Folding propeller blade for a drone, for the rotors that turn clockwise seen from above; two blades to a rotor.

- Pivot: 6.03 mm pin, upright, 20 mm from the shaft.
- Space between the hub's plates: 5 mm, of which a flattened wave washer takes 0.5 mm.
- Two 8 mm posts stand in that space, 8.5 mm either side of the shaft, square to the line through the pivots; the blade must swing about 120 degrees each way.
- Guard parts begin 294 mm from the shaft; keep at least 20 mm away.
- Lift per blade: 11 N at 3,100 rpm in hover, 22.5 N at full speed, up to 4,500 rpm.
- Rain, spray and sun; blades on one rotor must match in weight.
- 240 a year.

At 4,500 rpm the pull decides. This blade weighs about 35 g with its centre 125 mm out, so it pulls with 0.035 × 0.125 × 471² = 0.97 kN. The root is 18 mm wide and 4.5 mm thick with a 6.2 mm hole, so 53 mm² carry it at 18 MPa on average. Stress peaks at the hole and bending comes on top, so I want glass-filled nylon and a spin test. Moulding also repeats the weight, and 240 a year justify the tool.

The blade ends 246.5 mm from its pivot, 27 mm short of the guard. The chord is widest, 56 mm, at 93 mm from the pivot and falls to 12 mm at the tip. From 68 mm outward the twist eases from 21 to 8.5 degrees, since the tip moves faster. The section has a round nose and thins to a 0.9 mm trailing edge, the least that fills. The round heel, 9 mm in radius, swings clear of the posts.

CAD program (CadQuery, mm):

```python
"""Blade CW. The origin lies on the pivot's axis, halfway up the root; X runs out along the blade and Z up, so the shaft stands at X = -20."""

import math
import cadquery as cq

FIT = 0.2  # on the diameter, over the pin's nominal 6 mm
PIVOT_D = 6
PROP_D, BLADE_X, BLADE_ROOT_W, BLADE_ROOT_T, BLADE_ROOT_L = 533, 20, 18, 4.5, 22
TAIL_T = 0.9  # the thinnest trailing edge that fills
BLADE_ROWS = [(18, 7.8, -7.8, 3.9, 3, 0, 0), (43, 13, -17, 5, 1.5, 0.7, 13), (68, 19, -28, 4.8, TAIL_T, 1.3, 21), (93, 21, -32, 4.4, TAIL_T, 1.3, 19.5),
              (118, 20, -31, 4, TAIL_T, 1.2, 16), (143, 18, -28, 3.5, TAIL_T, 1, 14), (168, 16, -24, 3, TAIL_T, 0.9, 12), (193, 13, -21, 2.6, TAIL_T, 0.8, 11),
              (220, 9, -17, 2.1, TAIL_T, 0.6, 9.5), (PROP_D / 2 - BLADE_X, 0, -12, 1.5, TAIL_T, 0.3, 8.5)]
AEROFOIL = [(0.02, 0.39), (0.08, 0.72), (0.25, 0.99), (0.5, 0.88), (0.75, 0.52), (1, 0)]  # share of the chord, share of the thickness
spin = -1

outline = [(share, rise, 1) for share, rise in AEROFOIL[::-1]] + [(0, 0, 0)] + [(share, rise, -1) for share, rise in AEROFOIL]
sections = []
for x, lead, trail, thickness, edge, camber, twist in BLADE_ROWS:
    def point(share, rise, side):
        y, half = lead + (trail - lead) * share, ((thickness - 0.3 * edge) * rise + edge * share) / 2
        return spin * y, y * math.tan(math.radians(twist)) + 4 * camber * share * (1 - share) + side * half
    sections.append(cq.Workplane("YZ", origin=(x, 0, 0)).spline([point(*station) for station in outline]).close().val())
blade = cq.Workplane(obj=cq.Solid.makeLoft(sections))

root = (
    cq.Workplane("XY")
    .moveTo(0, BLADE_ROOT_W / 2)
    .lineTo(BLADE_ROOT_L, BLADE_ROOT_W / 2)
    .lineTo(BLADE_ROOT_L, -BLADE_ROOT_W / 2)
    .lineTo(0, -BLADE_ROOT_W / 2)
    .threePointArc((-BLADE_ROOT_W / 2, 0), (0, BLADE_ROOT_W / 2))
    .close()
    .moveTo(0, 0)
    .circle((PIVOT_D + FIT) / 2)
    .extrude(BLADE_ROOT_T / 2, both=True)
)

result = blade.union(root)
```
